This pipe takes hot R134a gas from a tee to the top tube of the condenser in a bench chiller. We need 1,500 a year.

Positions are x to the right of the cabinet's middle, y back from its front and z above the floor, in mm.

- Tee socket: bore 6.1, 9 deep, mouth at (-140.1, 149, 90), facing the front.
- Condenser tube: bore 6.2, mouth at (-159, 44.7, 224.5), facing left.
- In the way: the condenser's end plate, with its outer face at x = -151.6 and its rear edge at y = 124. A valve lug carries on behind it to y = 178, between z = 105 and 195.
- The cabinet's side wall is at x = -186.5.

Both ends stand still. Design for 20 bar. The joints must stay gas-tight for the life of the unit, and a torch must reach them.

The two mouths face different ways, with a plate and a lug between them, so the pipe has to go round. I bend it from one length of soft copper tube, 6 x 0.8 mm, with no joint between its ends.

- **Ends:** 6 mm slips straight into both bores, with 0.1 mm of gap a side in the condenser tube and 0.05 mm in the tee. That suits silver brazing and needs no flared ends. Each lap is 8 mm.
- **Route:** it leaves to x = -176, runs back to y = 134, drops to z = 90 and turns in. There it passes 7 mm behind the end plate and 12 mm below the lug. Its outer side stays 7.5 mm from the cabinet wall.
- **Bends:** four right angles, all of 12 mm radius, or two diameters, so one bending tool makes them all.
- **Wall:** at 20 bar the hoop stress is about 2 MPa x 3 / 0.8 = 7.5 MPa, which is low even for soft copper.

The model, in CadQuery:

```python
"""Hot line."""

import math

import cadquery as cq

FIN_T = 0.2
FIN_PITCH = 3
FIN_COUNT = 101
FIN_HALF = ((FIN_COUNT - 1) * FIN_PITCH + FIN_T) / 2
TUBE_PITCH, HAIRPINS, TUBE_END = 25, 8, -159
ROW_STEP = cq.Vector(0, TUBE_PITCH * math.cos(math.radians(30)), TUBE_PITCH * math.sin(math.radians(30)))
FRONT_ROW = [cq.Vector(0, 23, 37 + k * TUBE_PITCH) for k in range(HAIRPINS)]
BACK_ROW = [p + ROW_STEP for p in FRONT_ROW]
VALVE_BODY = (20, 28, 26)
HOT_TEE = cq.Vector(VALVE_BODY[0] / 2 - FIN_HALF, 162, 90)
HOT_LINE = (6, 0.8, 12, [BACK_ROW[-1] + cq.Vector(TUBE_END + 8, 0, 0), BACK_ROW[-1] + cq.Vector(-176, 0, 0),
                         cq.Vector(-176, 134, BACK_ROW[-1].z), cq.Vector(-176, 134, HOT_TEE.z),
                         cq.Vector(HOT_TEE.x, 134, HOT_TEE.z), HOT_TEE - cq.Vector(0, 5, 0)])


def pipe(d, wall, radius, corners):
    path = cq.Wire.makePolygon(corners).fillet(radius)
    start = cq.Plane(origin=corners[0], normal=corners[1] - corners[0])
    return cq.Workplane(start).circle(d / 2).circle(d / 2 - wall).sweep(path)


result = pipe(*HOT_LINE)
```
